This part screws into a BT50 tool holder so that a spindle's gripper can pull the holder in, and it passes coolant. We need 6,000 a year. Heights are from the face seating on the holder, head upward.

- Holder: 25 H7 counterbore to -10, 1 mm mouth chamfer, M24 x 3 right-hand thread below; part ends at -40.
- O-ring 20.8 x 2.4 in the counterbore: groove root 21, width 3.2, centred at -4.2.
- Gripper: neck 17, head 23 (both 0/-0.1); 45° cone at full width at 35, end at 45. Contact outside 18.5 diameter; space clear from 15 up.
- Drawbar seals and knocks on the end face, 10 to 16 diameter.
- Collar room 38; 30 mm spanner, 235 N·m.
- Pull 25 kN, repeated; 62.5 kN once.
- Emulsion, 70 bar, 30 l/min, 5 bar loss at most.
- Head true to the counterbore fit within 0.03.

A hard cone and a tough thread call for case-hardening steel, 20MnCr5, with the thread stopped off. The body is round but for two flats, so it is turned from 40 mm bar, then milled, hardened, blackened and ground.

The 6 mm bore loses about 3 bar and leaves 186 mm² at the 16.5 mm neck root: 337 MPa at 62.5 kN. That root lies under the 16.95 mm neck to let the grinding wheel out. Its 3 mm radius ends at 13 mm, below the gripper. The 2 mm radius under the cone ends inside the gripper's contact.

The bore's 60° mouths are the grinding centres, which ties head to pilot. At 8.5 mm they stay inside the sealing ring.

The flats stop 2 mm above the seat, so it stays a full ring. A 20 mm relief, 4 mm long, gives the threading tool its run-out. The groove's edges are broken 0.1 mm to spare the O-ring.

The part in CadQuery (millimetres):

```python
"""Stud."""

from math import radians, tan
import cadquery as cq

shank_length = 40
thread_d = 24
thread_pitch = 3
thread_root_d = 20.2
thread_root_flat = 0.5
thread_angle = 60
thread_cone_angle = 40  # to the axis, at both ends of the thread
nose_end_d = 18.5
nose_d = 19.5
nose_length = 2.3
nose_radius = 1
relief_d = 20
relief_length = 4
relief_radius = 0.8
pilot_d = 25 - 0.01  # the middle of h7, to slide into the holder's 25 H7
pilot_length = 8.5
pilot_chamfer = 0.5
seat_radius = 0.4
groove_d = 21
groove_width = 3.2
groove_from_seat = 2.6
groove_radius = 0.4
groove_chamfer = 0.1
collar_d = 37  # 1 under the 38 of MAS 403
collar_height = 10
seat_chamfer = 0.6
collar_chamfer = 1
across_flats = 29.95
flats_from_seat = 2
flats_radius = 0.5
root_d = 16.5
root_radius = 3
ramp_length = 1
neck_d = 17 - 0.05  # neck and head lie in the middle of 0 to -0.1
neck_from_seat = 18
grip_angle = 45
grip_radius = 2
grip_from_seat = 35
head_d = 23 - 0.05
head_from_seat = 45
lead_angle = 30
lead_length = 5
bore_d = 6  # straight from end to end
mouth_d = 8.5
mouth_angle = 60  # the mouths are the centres for tailstock and grinder
vee_depth = (thread_d - thread_root_d) / 2 + 0.1
vee_width = thread_root_flat + 2 * vee_depth * tan(radians(thread_angle / 2))
thread_cone = tan(radians(thread_cone_angle))
nose_z = nose_length - shank_length
crest_from_z = nose_z + (thread_d - nose_d) / 2 / thread_cone
relief_z = -pilot_length - relief_length
crest_to_z = relief_z - (thread_d - relief_d) / 2 / thread_cone
groove_z = -groove_from_seat - groove_width / 2
grip_foot_z = grip_from_seat - (head_d - neck_d) / 2 / tan(radians(grip_angle))
lead_z = head_from_seat - lead_length
tip_d = head_d - 2 * lead_length * tan(radians(lead_angle))


def corner(d, z):
    """Selects the corner of a half section at the given diameter and z."""
    return cq.selectors.NearestToPointSelector((d / 2, z, 0))


# Turned body, with the seal groove
walls = (groove_z - groove_width / 2, groove_z + groove_width / 2)
outline = [
    (0, -shank_length), (nose_end_d, -shank_length), (nose_d, nose_z),
    (thread_d, crest_from_z), (thread_d, crest_to_z),
    (relief_d, relief_z), (relief_d, -pilot_length),
    (pilot_d, -pilot_length),
    (pilot_d, walls[0]), (groove_d, walls[0]),
    (groove_d, walls[1]), (pilot_d, walls[1]),
    (pilot_d, 0),
    (collar_d, 0), (collar_d, collar_height),
    (root_d, collar_height), (root_d, neck_from_seat - ramp_length),
    (neck_d, neck_from_seat), (neck_d, grip_foot_z),
    (head_d, grip_from_seat), (head_d, lead_z),
    (tip_d, head_from_seat), (0, head_from_seat),
    (0, -shank_length),
]
section = (
    cq.Sketch()
    .polygon([(d / 2, z) for d, z in outline])
    .reset().vertices(corner(nose_end_d, -shank_length)).fillet(nose_radius)
    .reset().vertices(corner(relief_d, -pilot_length)).fillet(relief_radius)
    .reset().vertices(corner(pilot_d, 0)).fillet(seat_radius)
    .reset().vertices(corner(root_d, collar_height)).fillet(root_radius)
    .reset().vertices(corner(neck_d, grip_foot_z)).fillet(grip_radius)
    .reset().vertices(corner(pilot_d, -pilot_length)).chamfer(pilot_chamfer)
    .reset().vertices(corner(collar_d, 0)).chamfer(seat_chamfer)
    .reset().vertices(corner(collar_d, collar_height)).chamfer(collar_chamfer)
    .reset().vertices(corner(groove_d, walls[0]) + corner(groove_d, walls[1])).fillet(groove_radius)
    .reset().vertices(corner(pilot_d, walls[0]) + corner(pilot_d, walls[1])).chamfer(groove_chamfer)
    .reset()
)
stud = cq.Workplane("XZ").placeSketch(section).revolve(360, (0, 0, 0), (0, 1, 0))

# Coolant bore, chamfered at both mouths
stud = (
    stud
    .faces(">Z").workplane().cskHole(bore_d, mouth_d, mouth_angle)
    .faces("<Z").workplane().cskHole(bore_d, mouth_d, mouth_angle)
)

# Spanner flats
flat = (
    cq.Workplane("XY")
    .box(collar_height, collar_d, collar_height, centered=(False, True, False))
    .edges("|Y").fillet(flats_radius)
    .translate((across_flats / 2, 0, flats_from_seat))
)
stud = stud.cut(flat).cut(flat.mirror("YZ"))  # the far flat

# Right-hand thread: one turn of the vee, repeated at each pitch
helix = cq.Wire.makeHelix(
    thread_pitch, thread_pitch, thread_root_d / 2, center=cq.Vector(0, 0, -shank_length)
)
turn = (
    cq.Workplane("XZ", origin=(0, 0, -shank_length))
    .polyline([
        (thread_root_d / 2, -thread_root_flat / 2),
        (thread_root_d / 2 + vee_depth, -vee_width / 2),
        (thread_root_d / 2 + vee_depth, vee_width / 2),
        (thread_root_d / 2, thread_root_flat / 2),
    ])
    .close()
    .sweep(helix, isFrenet=True)
)
for k in range(int((shank_length + relief_z) / thread_pitch) + 1):
    stud = stud.cut(turn.translate((0, 0, k * thread_pitch)))

result = stud
```
